Above an aircraft's turning camera ball sit a drive belt and circuit boards. Design the cover that keeps rain and dirt thrown up round the ball away from them.

Heights are from the ball's centre, radii from the upright pan axis. The hood's opening has a radius of 53.5 mm, with four lugs facing down at height 27.5, their screw holes at radius 50.3, 30 degrees either side of the fore-and-aft line. The camera's yoke turns endlessly below: radius 47 up to height 25, 42.7 at height 29, narrowing to 23.8 at height 49.5. The ball tilts in the yoke, and its snout reaches 51.5 mm from the ball's centre. Overhead, a flat chassis lies at height 54 on soft mounts and must stay free to move. Nuts hang 2.5 mm below it from radius 28 outward.

The part carries no load but its own in a 75 g landing. We build 60 aircraft a year.

The room left is a narrow cone between the turning yoke and the hanging nuts, so the cover is a thin cone too. Sintered nylon gives this shape without a mould, and 1 mm of wall is enough for a part that carries only itself.

A flange 1.5 mm thick lies under the four lugs. It ends at radius 53.2, leaving 0.3 mm to the hood. From there a short upright wall of 46 mm inside radius rises clear of the yoke's shoulders and of the ball's snout, which reaches a radius of 44.5 mm at the flange's underside. The cone then leans inward to a 25 mm radius eye, outside the yoke's 23.8 mm top corners and inside the nuts.

The eye ends in an upright rim at height 53.2. That is 0.8 mm under the chassis: close enough to keep most dirt out, yet without bridging the soft mounts in normal running. Four 2.5 mm holes take the screws from below, so the cover comes off once the yoke is out.

CAD program (CadQuery, mm):

```python
"""The cover over the camera ball, drawn about the pan axis. The ball's centre is at z = 60, so each z is 60 more than the height in the brief."""

import math
import cadquery as cq

SIDES = (-1, 1)
WELL_R = 53.5
WELL_ROOF_Z, WELL_ROOF_FLANGE, WELL_ROOF_WALL, WELL_ROOF_R, WELL_ROOF_KNEE, WELL_ROOF_EYE, WELL_SCREW_R = 86, 1.5, 1, 46, 93.5, 25, 50.3
CHASSIS_Z = 114

WELL_SCREWS = [(a * WELL_SCREW_R * math.cos(math.pi / 6), b * WELL_SCREW_R / 2) for a in SIDES for b in SIDES]

wall, flange_top, rim = WELL_ROOF_WALL, WELL_ROOF_Z + WELL_ROOF_FLANGE, CHASSIS_Z - 0.8
half = [(WELL_ROOF_R, WELL_ROOF_Z), (WELL_R - 0.3, WELL_ROOF_Z), (WELL_R - 0.3, flange_top), (WELL_ROOF_R + wall, flange_top), (WELL_ROOF_R + wall, WELL_ROOF_KNEE + wall / 2),
        (WELL_ROOF_EYE + wall, rim - 1.2), (WELL_ROOF_EYE + wall, rim), (WELL_ROOF_EYE, rim), (WELL_ROOF_EYE, rim - 1.2 - wall / 2), (WELL_ROOF_R, WELL_ROOF_KNEE)]
roof = cq.Workplane("XZ").polyline(half).close().revolve(360, (0, 0), (0, 1))
screws = cq.Workplane("XY", origin=(0, 0, WELL_ROOF_Z)).pushPoints(WELL_SCREWS).circle(2.5 / 2).extrude(WELL_ROOF_FLANGE)

result = roof.cut(screws)
```
